- First piece of a palletizing arm: joins its lowest joint to the column.
- Datum: centre of the column's top plate; z up.
- Plate: 216 mm square, four M16 threads on a 170 mm square, 8 mm dowels standing 9 mm high at y = ±88. Six M8 screw heads stand on it, within a 78 mm circle.
- Joint: its face is at z = 106. A 158 mm spigot enters 19 mm, clocked by a 5 mm dowel at radius 72. Twenty M6 countersunk screws enter from the side, leaning 15°. A rubber band 1.5 mm thick covers them flush with the joint's 204 mm nose.
- Supply: a connector with M24x1.5 thread and a 32 mm collar at z = 42, on the +x side; its leads go up through the joint's middle.
- Load: 2.24 kN m peak.
- It must come off its dowels without a hoist hook.
- 150 a year, little money for tooling.

A square base, a round top and a hollow for leads suit a casting. At 150 a year a sand pattern and one core are affordable, where a die is not. The metal is A356; only the seats, faces and holes are machined.

The barrel is 204 mm outside at the top, like the joint's nose, and widens by 3 mm toward the base for draft. Its wall round the hollow is 8.8 to 9.6 mm, and 7.5 mm at the connector's seat. Reckoned as 204 mm with an 8 mm wall, its section modulus is 232,000 mm³, and about 207,000 at the connector's hole, so the peak moment gives about 11 MPa there. The inside narrows to 132 mm through the base, which still clears the six screw heads.

The flange is 24 mm thick, with 2 mm spot faces to seat the M16 heads on a cast surface. At the top, the milled socket is 158 mm across and 19 mm deep. The leaning screws draw the spigot down onto its ledge, and a groove outside takes the band.

Two notches at the bottom edge, 80 mm wide and 5 mm high, let a lever lift the foot off its dowels.

The connector needs a flat seat: on the round barrel its 32 mm collar would meet the metal along a line and stand off by over 1 mm at both sides. So a 34 mm spot face is milled round the thread, down to x = 101.5; it leaves 7.5 mm of wall, five turns of the thread. On the 204 mm outside reckoned above, this flat is 20 mm wide, less than the hole, so the stress there stands.

CAD program (CadQuery, mm):

```python
"""Arm foot. Here z = 0 is the joint's face, so the column's top plate is at z = -106."""

import math
import cadquery as cq

SLAB = 19.05
CLEARANCE = {6: 6.6, 16: 17.5}
SUNK_HEAD = 2.24  # ISO 10642, times the thread
DECK_Z = 150
MAST_Z = (DECK_Z + SLAB, 1050)
BUFFER_HEIGHT = 30
COLUMN_Z = (MAST_Z[0] + BUFFER_HEIGHT, 1345)
TOP_PLATE, TOP_THICK, ARM_BOLTS, ARM_DOWEL_Y = 216, 28, 170, 88
CONNECTOR_Z = 1415
SHOULDER_Z = 1585
JOINT_GAP = 1
BAND = 1.5
FLANGE_RIM = 14
DOWEL = 5
SCREW_LEAN, SCREW_EDGE, SCREW_GRIP = 15, 7.5, 1.8  # at the joint faces: degrees toward the mouth, from the band's far edge, threads' diameters in the spigot
ARM_FOOT_FLANGE, SPOT_FACE, FOOT_NOTCH = 24, 2, (80, 9, 5)
CONNECTOR_SPOT, CONNECTOR_X = 34, 101.5  # the flat seat for the connector's collar: diameter, and distance from the foot's axis

# The large joint
NECK = 102
BOSS_Z = 105
SOCKET, DEPTH = 79, 19  # radius and depth of the joint face
FACE_SCREWS = (20, 6, 30)  # count, thread, length

TOP_Z = COLUMN_Z[1] + TOP_THICK
ARM_FOOT_HEIGHT = SHOULDER_Z - BOSS_Z - JOINT_GAP - TOP_Z


def drill(at, along, d, depth, sink=0):
    """The cut of a pointed drill, with a countersink if sink is given; along lies in the XZ plane."""
    mouth = [(-0.2, sink / 2 + 0.2), ((sink - d) / 2, d / 2)] if sink else [(-0.2, d / 2)]
    point = d / 2 / math.tan(math.radians(59))
    return (
        cq.Workplane(cq.Plane(origin=at, xDir=along, normal=(0, 1, 0)))
        .polyline([(-0.2, 0), *mouth, (depth, d / 2), (depth + point, 0)])
        .close()
        .revolve(360, (0, 0, 0), (1, 0, 0))
    )


bottom, flange = -ARM_FOOT_HEIGHT, ARM_FOOT_FLANGE - ARM_FOOT_HEIGHT

# Outside
neck = (
    cq.Workplane("XZ")
    .polyline([(0, flange), (NECK + 1.6, flange), (NECK, 0), (0, 0)])
    .close()
    .revolve(360, (0, 0, 0), (0, 1, 0))
)
foot = (
    cq.Workplane("XY", origin=(0, 0, bottom))
    .rect(TOP_PLATE, TOP_PLATE)
    .extrude(ARM_FOOT_FLANGE)
    .edges("|Z")
    .fillet(14)
    .union(neck)
    .edges("%CIRCLE")
    .edges(cq.selectors.RadiusNthSelector(-1))
    .fillet(3)
)

# Inside, with the machined socket
bore, wall = SOCKET - FLANGE_RIM + 1, NECK - 8
inside = (
    cq.Workplane("XZ")
    .polyline([
        (0, 0), (SOCKET + 0.8, 0), (SOCKET, -0.8), (SOCKET, -DEPTH),
        (bore, -DEPTH), (bore, -DEPTH - 11), (wall, -DEPTH - 21), (wall, flange + 2),
        (bore, flange - 8), (bore, bottom - 1), (0, bottom - 1),
    ])
    .close()
    .revolve(360, (0, 0, 0), (0, 1, 0))
    .edges("%CIRCLE")
    .edges(cq.selectors.RadiusNthSelector(-1))
    .fillet(5)
)
foot = foot.cut(inside)
foot = foot.cut(cq.Workplane("XY").circle(NECK + 5).circle(NECK - BAND).extrude(-DEPTH))

for s in (-1, 1):  # for a lever to lift it off its dowels
    notch = (
        cq.Workplane("XY", origin=(0, s * (TOP_PLATE - FOOT_NOTCH[1]), bottom))
        .rect(FOOT_NOTCH[0], TOP_PLATE)
        .extrude(FOOT_NOTCH[2])
        .edges("|Z")
        .fillet(FOOT_NOTCH[1])
    )
    foot = foot.cut(notch)

# Leaning screws of the joint face, each in a well
count, size, length = FACE_SCREWS
lean = math.radians(SCREW_LEAN)
along = cq.Vector(-math.cos(lean), 0, math.sin(lean))
outer = cq.Vector(NECK - BAND, 0, SCREW_EDGE - DEPTH)
inner = outer + along * ((NECK - BAND - SOCKET) / math.cos(lean))
sink, shank = math.ceil(SUNK_HEAD * size) - 2, length - SCREW_GRIP * size
seat = inner - along * (shank + (sink - SUNK_HEAD * size) / 2)
well = drill(outer - along * 2, along, sink + 2, (seat - outer).Length + 1.5)
screw = drill(seat, along, CLEARANCE[size], shank + 2, sink)
for k in range(count):
    angle = 360 * (k + 0.5) / count
    foot = foot.cut(well.rotate((0, 0, 0), (0, 0, 1), angle))
    foot = foot.cut(screw.rotate((0, 0, 0), (0, 0, 1), angle))

# Dowels of the joint and of the column's top plate
foot = foot.cut(drill((SOCKET - FLANGE_RIM / 2, 0, -DEPTH), (0, 0, -1), DOWEL + 0.02, 7.5))
for s in (-1, 1):
    foot = foot.cut(drill((0, s * ARM_DOWEL_Y, bottom), (0, 0, 1), 8.02, 11))

# Bolts to the column
foot = (
    foot.copyWorkplane(cq.Workplane("XY", origin=(0, 0, flange)))
    .rarray(ARM_BOLTS, ARM_BOLTS, 2, 2)
    .cboreHole(CLEARANCE[16], 26, SPOT_FACE)
)

# Connector's seat and thread
connector = cq.Workplane("YZ", origin=(CONNECTOR_X, 0, CONNECTOR_Z - TOP_Z - ARM_FOOT_HEIGHT))
foot = foot.cut(connector.circle(CONNECTOR_SPOT / 2).extrude(10))
foot = foot.cut(connector.circle(24 / 2).extrude(-14))

result = foot
```
